It carries three jaws on a gripper's 63 mm cylinder. Heights are from the joint, radii from the axis. Jaws at 90, 210 and 330°: neck 11.93 wide, foot 17 x 4.73, sole at 9.5, top at 21.5, from radius 9.8 to 40.8, sliding 6 inward, 320 N each. A lever 6 thick under each turns on a 3 x 24 pin at radius 13.5, height 6.2; a guide brings them from below, with a 17.9 collar, 9 high, and saddles 5.9 wide to radius 24.5. At 30, 150 and 270°, sprung 5.9 pins on a 29.5 circle travel 4.3, stopped by 4 mm screw heads outside, at 15.7 raised; M5 wrist screws with 8.5 heads sit on 56. A loose cover, 19.8 x 0.8, closes the centre; under it an 11.94 rod rises to 14.2, and the 8 mm hexagon on its head to 17.2. Below, six M3 screws enter 5 mm, on 54, 15° beside jaws, and a 3 mm dowel on 56 at 90°. 1,500 yearly.

The jaws decide the shape: three arms, 33 mm wide, with tips on a 77 mm circle. Each has a T-slot 12 mm wide at the neck and 17.8 × 4.8 below. That leaves 7.6 mm of wall beside the foot and 6.2 mm of lip over it to hold the jaw down.

I turn the blank from 6061-T6 bar and mill the rest. Hard anodising gives the greased slots a wearing face.

The lever slots are 6.1 mm wide and open to the underside, so the head can be lowered over levers already in place. The pivot holes run through the arms, with M4 threads at both ends for set screws that keep the pin in.

The pusher bores use the solid corners between the slots, with 0.9 mm left towards each slot. A window in the outer wall, 8.6 mm long, lets the stop screw travel.

Between the arms only a 2.8 mm flange remains. Its flats, at radius 23.5, clear the M5 heads by 0.25 mm.

CAD program (FreeCAD, mm):

```python
"""Head."""

import FreeCAD as App
import Part
from FreeCAD import Vector
from math import atan2, ceil, cos, radians, sin, sqrt, tan

DRILL_POINT = 118
LEAD_IN = 0.3  # chamfer at the mouth of a seat
THREAD_LEAD = 0.15  # chamfer outside a thread's diameter
TAP_LEAD, TAP_ROOM = 3, 1.5  # pitches from the full thread to the tap's tip, and from there to the floor


def blind(d, pitch, full):
    """A blind thread that is full to that depth: d, pitch, depth, drilled."""
    depth = round(full + TAP_LEAD * pitch, 1)
    return d, pitch, depth, ceil(round(10 * (depth + TAP_ROOM * pitch), 3)) / 10


ARMS = (90, 210, 330)
RECESSES = (30, 150, 270)
MOUNT_PCD = 56
WALL_PCD = 54  # circle of the six M3 threads in the underside
TIE_ANGLES = [arm + side for arm in ARMS for side in (-15, 15)]
TIE_THREAD = blind(3, 0.5, 5.5)  # its screw enters 5
DOWEL_PRESS = (2.97, 2.8, 5, 6)  # d, pilot, depth, drilled
HEAD_D, HEAD_H, HEAD_EDGE = 77, 20.5, 0.4
ARM_W, ARM_CORNER_R, RECESS_R = 33, 2.5, 6
FLANGE_R, FLANGE_H = 23.5, 2.8  # three flats that cover the bore and clear the mounting screws
FLANGE_EDGE_L = 9  # the chamfer along a flat stops short of the flanks
SLOT_Z, NECK_W, TEE_W, TEE_H = 9.5, 12, 17.8, 4.8
NECK_EDGE, SLOT_FLARE = 0.2, 0.6  # chamfers along a T-slot's top, and up the sides of its mouth
TEE_EDGE = 0.25  # clears the ground root of the jaw's neck
CENTRE_D = 15  # room for the rod's head
PILOT_D = 18  # centres the head on the rod guide's collar
LEVER_SLOT_L, LEVER_SLOT_W, LEVER_SLOT_R, LEVER_SLOT_LEAD = 25, 6.1, 2.6, 0.5  # open to the underside
PIVOT_R, PIVOT_Z = 13.5, 6.2
PIVOT_D = 3
PIVOT_HOLE_D = PIVOT_D + 0.02  # a push fit for the m6 pin
GREASE_R, GREASE_D = 22.5, 2  # plugged grease port
FLANK_THREAD = blind(4, 0.7, 4.4)
COVER_D = 19.8
COVER_PLAY = 0.4
COVER_SEAT_DEPTH = 0.9
PUSHER_PCD, PUSHER_TRAVEL = 29.5, 4.3
PUSHER_BORE = (6, HEAD_H + 0.7)  # greased; right through, so that the springs stand on the rod guide
VENT_W, VENT_DEPTH = 5, 0.3  # the room under each pin breathes into the pilot bore
WINDOW_W, WINDOW_TOP, WINDOW_FLOOR_R = 4.5, 17.7, 16.3
STOP_HEAD_D = 4
STOP_SPARE = 0.3
WINDOW_L = PUSHER_TRAVEL + STOP_HEAD_D + STOP_SPARE
X, Z = Vector(1, 0, 0), Vector(0, 0, 1)


def polar(radius, angle, z=0, side=0):
    """The point at that radius along a direction, and that far to its left."""
    c, s = cos(radians(angle)), sin(radians(angle))
    return Vector(radius * c - side * s, radius * s + side * c, z)


def facing(point, angle):
    """A place on an upright face that looks toward that angle."""
    return App.Placement(point, App.Rotation(Z, angle + 90) * App.Rotation(X, 90))


def underside(radius, angle):
    return App.Placement(polar(radius, angle), App.Rotation(Z, angle) * App.Rotation(X, 180))


def flank(arm, radius, side):
    """A place on an arm's left (1) or right (-1) flank."""
    return facing(polar(radius, arm, PIVOT_Z, side * ARM_W / 2), arm + 90 * side)


def placed(shape, placement):
    return shape.transformed(placement.toMatrix())


def edge(*points):
    """A line through two points or an arc through three."""
    curve = Part.Arc(*points) if len(points) == 3 else Part.LineSegment(*points)
    return curve.toShape()


def prism(points, direction):
    return Part.Face(Part.makePolygon(points + points[:1])).extrude(direction)


def point_length(d):
    return d / 2 / tan(radians(DRILL_POINT / 2))


def seat(d, depth, lead=LEAD_IN, pilot=0, drilled=0):
    """A flat-bottomed hole with a lead-in of that depth, and a drilled hole in its floor."""
    profile = [(0, lead), (d / 2 + 2 * lead, lead), (d / 2, -lead), (d / 2, -depth)]
    if drilled:
        profile += [(pilot / 2, -depth), (pilot / 2, -drilled), (0, -drilled - point_length(pilot))]
    else:
        profile += [(0, -depth)]
    points = [Vector(r, 0, z) for r, z in profile]
    return Part.Face(Part.makePolygon(points + points[:1])).revolve(Vector(0, 0, 0), Z, 360)


def tapped_hole(d, pitch, depth, drilled):
    return seat(d, depth, THREAD_LEAD, d - pitch, drilled)


def reamed_hole(d, pilot, depth, drilled):
    return seat(d, depth, LEAD_IN, pilot, drilled)


def bore(d, depth):
    return Part.makeCylinder(d / 2, depth, Vector(0, 0, -depth))


def three_arms(recess):
    """The arms with rounded corners, joined by those edges in each recess."""
    r = ARM_CORNER_R
    side = ARM_W / 2 - r
    along = sqrt((HEAD_D / 2 - r) ** 2 - side**2)
    middle = radians(45) + atan2(side, along) / 2
    tip = HEAD_D / (HEAD_D - 2 * r)
    corner = [(along, ARM_W / 2), (along + r * cos(middle), side + r * sin(middle)), (along * tip, side * tip)]
    edges = []
    for arm in ARMS:
        right = [polar(x, arm, side=-y) for x, y in corner]
        left = [polar(x, arm, side=y) for x, y in reversed(corner)]
        foot = [[polar(x, arm + 60, side=y) for x, y in points] for points in recess]
        edges += [edge(*right), edge(right[-1], polar(HEAD_D / 2, arm), left[0]), edge(*left)]
        edges.append(edge(left[-1], foot[0][0]))
        edges += [edge(*points) for points in foot]
        edges.append(edge(foot[-1][-1], polar(along, arm + 120, side=-ARM_W / 2)))
    return Part.Face(Part.Wire(edges))


def head_outline():
    c, s = cos(radians(30)), sin(radians(30))
    centre = (ARM_W / 2 + RECESS_R) / c
    x, y = centre - RECESS_R * c, RECESS_R * s
    return three_arms([[(x, -y), (centre - RECESS_R, 0), (x, y)]])


def flange_outline():
    c, s = cos(radians(30)), sin(radians(30))
    x = FLANGE_R + RECESS_R
    y = (x * c - ARM_W / 2 - RECESS_R) / s  # half of the flat between its fillets
    arc = [(x - RECESS_R * cos(radians(a)), y + RECESS_R * sin(radians(a))) for a in (0, 15, 30)]
    return three_arms([[(u, -v) for u, v in reversed(arc)], [(FLANGE_R, -y), (FLANGE_R, y)], arc])


def slot(length, width, z=0):
    """A slot along y, with that length between its centres."""
    h, r = length / 2, width / 2
    a, b, c, d = Vector(r, -h, z), Vector(r, h, z), Vector(-r, h, z), Vector(-r, -h, z)
    return Part.Wire([edge(a, b), edge(b, Vector(0, h + r, z), c), edge(c, d), edge(d, Vector(0, -h - r, z), a)])


def lever_slot(angle, grown=0, z=0):
    """A lever slot's outline, from inside the pilot bore to its rounded end."""
    start, end = PILOT_D / 4, LEVER_SLOT_L + grown
    y, r = LEVER_SLOT_W / 2 + grown, LEVER_SLOT_R + grown
    k = r * (1 - sqrt(0.5))
    outline = [
        [(start, -y), (end - r, -y)],
        [(end - r, -y), (end - k, k - y), (end, r - y)],
        [(end, r - y), (end, y - r)],
        [(end, y - r), (end - k, y - k), (end - r, y)],
        [(end - r, y), (start, y)],
        [(start, y), (start, -y)],
    ]
    return Part.Wire([edge(*[polar(u, angle, z, v) for u, v in points]) for points in outline])


def flare_start(width):
    """How far out along its arm a slot of that width starts to open."""
    return sqrt(HEAD_D**2 - width**2) / 2 - SLOT_FLARE


flange = flange_outline().extrude(Vector(0, 0, FLANGE_H))
head = head_outline().extrude(Vector(0, 0, HEAD_H)).fuse(flange).removeSplitter()
rims = [e for e in head.Edges if min(abs(e.CenterOfMass.z), abs(e.CenterOfMass.z - HEAD_H)) < 0.001]
head = head.makeChamfer(HEAD_EDGE, rims)
cuts = []

# Chamfers on the flange's flats
for a in RECESSES:
    width = 2 * (1 + HEAD_EDGE)
    wedge = Part.makeLoft([slot(FLANGE_EDGE_L, width), slot(FLANGE_EDGE_L, width - 2, -1)], True, True)
    cuts.append(placed(wedge, App.Placement(polar(FLANGE_R + 1, a, FLANGE_H), App.Rotation(Z, a))))

# T-slots with their flared mouths, and the cover's seat where they meet
depth = HEAD_H - SLOT_Z
half = [
    (TEE_W / 2, 0),
    (TEE_W / 2, TEE_H),
    (NECK_W / 2 + TEE_EDGE, TEE_H),
    (NECK_W / 2, TEE_H + TEE_EDGE),
    (NECK_W / 2, depth - NECK_EDGE),
    (NECK_W / 2 + 2 * NECK_EDGE, depth + NECK_EDGE),
]
tee = half + [(-y, z) for y, z in reversed(half)]
for a in ARMS:
    cuts.append(prism([polar(0, a, SLOT_Z + z, y) for y, z in tee], polar(HEAD_D, a)))
for width, height in ((TEE_W, TEE_H), (NECK_W, depth)):
    mouth = [(0, -width / 2), (3, -width / 2 - 3), (3, width / 2 + 3), (0, width / 2)]
    for a in ARMS:
        points = [polar(flare_start(width) + x, a, SLOT_Z, y) for x, y in mouth]
        cuts.append(prism(points, Vector(0, 0, height)))
cuts.append(Part.makeCylinder(CENTRE_D / 2, depth, Vector(0, 0, SLOT_Z)))
cuts.append(Part.makeCylinder((COVER_D + COVER_PLAY) / 2, COVER_SEAT_DEPTH, Vector(0, 0, HEAD_H - COVER_SEAT_DEPTH)))

# Pilot bore and lever slots, each with a lead-in from below
cuts.append(placed(seat(PILOT_D, SLOT_Z, LEVER_SLOT_LEAD), underside(0, ARMS[0])))
for a in ARMS:
    cuts.append(Part.Face(lever_slot(a)).extrude(Vector(0, 0, SLOT_Z)))
    cuts.append(Part.makeLoft([lever_slot(a, LEVER_SLOT_LEAD), lever_slot(a, 0, LEVER_SLOT_LEAD)], True, True))

# Pivot holes and grease ports
for a in ARMS:
    for radius, side, d in ((PIVOT_R, 1, PIVOT_HOLE_D), (PIVOT_R, -1, PIVOT_HOLE_D), (GREASE_R, 1, GREASE_D)):
        place = flank(a, radius, side)
        cuts.append(placed(tapped_hole(*FLANK_THREAD), place))
        cuts.append(placed(bore(d, ARM_W / 2), place))

# Pusher bores, their vents and the windows of their stop screws
for a in RECESSES:
    place = App.Placement(polar(PUSHER_PCD / 2, a, HEAD_H), App.Rotation())
    cuts.append(placed(seat(*PUSHER_BORE, THREAD_LEAD), place))
    vent = [(0, -VENT_W / 2), (PUSHER_PCD / 2, -VENT_W / 2), (PUSHER_PCD / 2, VENT_W / 2), (0, VENT_W / 2)]
    cuts.append(prism([polar(x, a, side=y) for x, y in vent], Vector(0, 0, VENT_DEPTH)))
    window = Part.Face(slot(WINDOW_L - WINDOW_W, WINDOW_W)).extrude(Vector(0, 0, FLANGE_R - WINDOW_FLOOR_R))
    cuts.append(placed(window, facing(polar(WINDOW_FLOOR_R, a, WINDOW_TOP - WINDOW_L / 2), a)))

# Threads and dowel for the barrel
for a in TIE_ANGLES:
    cuts.append(placed(tapped_hole(*TIE_THREAD), underside(WALL_PCD / 2, a)))
cuts.append(placed(reamed_hole(*DOWEL_PRESS), underside(MOUNT_PCD / 2, ARMS[0])))

for tool in cuts:
    head = head.cut(tool)

result = head.removeSplitter()
Part.show(result)
```
